- Lengthwise rail in the middle layer of a rope trolley's bolted frame. Two carry the central turning joint; two carry small fittings and lashing points.
- Datum: mid-length. Cross members 35 mm wide lie below at ±507.5 mm, and upper members above at ±450 mm.
- The layer is 35 mm high, set by the side rails. Corner brackets 28 mm wide join its two sides with M6 screws.
- On the central pair, a plate on top has M6 screws at -275, -150, 40 and 275 mm. Other fittings come at positions settled during assembly.
- Load: 0.46 kN in service, entering over the middle 180 mm. A snagged hoist line can put 2.9 kN there once; the rail may then be bent and replaced.
- Outdoors, in rain.
- 16 a year.

Fittings that are placed during assembly call for a rail that accepts a screw anywhere. Slotted 35 x 35 profile does this: M6 hammer nuts turn into its 8.2 mm slots on all four faces, so the rail needs no drilling. It is sawn to 1,050 mm, which brings its ends flush with the outer faces of the cross members (507.5 + 17.5 = 525 mm each way). Anodising suits the rain.

The section modulus is about 3,130 mm³. In service the moment is 0.23 kN x 0.46 m = 106 N m, or 34 MPa, against 170 MPa yield for 6063-T6. A snag gives 1.45 kN x 0.46 m = 670 N m and about 215 MPa, so the rail will take a permanent bend. The brief accepts that, and a plain sawn length is cheap to replace. A taller section would no longer match the 35 mm layer.

CAD program (CadQuery, mm):

```python
"""Inner rail."""

import cadquery as cq

PROFILE, SLOT, LIP, SLOT_WIDE, SLOT_SIDE, SLOT_DEEP, CORE_BORE, CORNER_VOID = 35, 8.2, 2.1, 18, 7, 11, 6.8, 4.6
HALF = PROFILE / 2
INNER_LENGTH = 1050


def profile(length):
    slot = [(SLOT / 2, HALF), (SLOT / 2, HALF - LIP), (SLOT_WIDE / 2, HALF - LIP), (SLOT_WIDE / 2, HALF - SLOT_SIDE), (SLOT_WIDE / 2 - SLOT_DEEP + SLOT_SIDE, HALF - SLOT_DEEP)]
    start = cq.Workplane("XY", origin=(0, 0, -length / 2))
    body = start.rect(PROFILE, PROFILE).extrude(length).edges("|Z").chamfer(1)

    groove = start.polyline(slot[::-1] + [(-x, y) for x, y in slot]).close().extrude(length)
    for i in range(4):
        body = body.cut(groove.rotate((0, 0, 0), (0, 0, 1), 90 * i))

    spacing = 2 * (HALF - 2 - CORNER_VOID / 2)
    voids = start.rarray(spacing, spacing, 2, 2).rect(CORNER_VOID, CORNER_VOID).extrude(length)
    core = start.circle(CORE_BORE / 2).extrude(length)
    return body.cut(voids).cut(core)


result = profile(INNER_LENGTH)
```
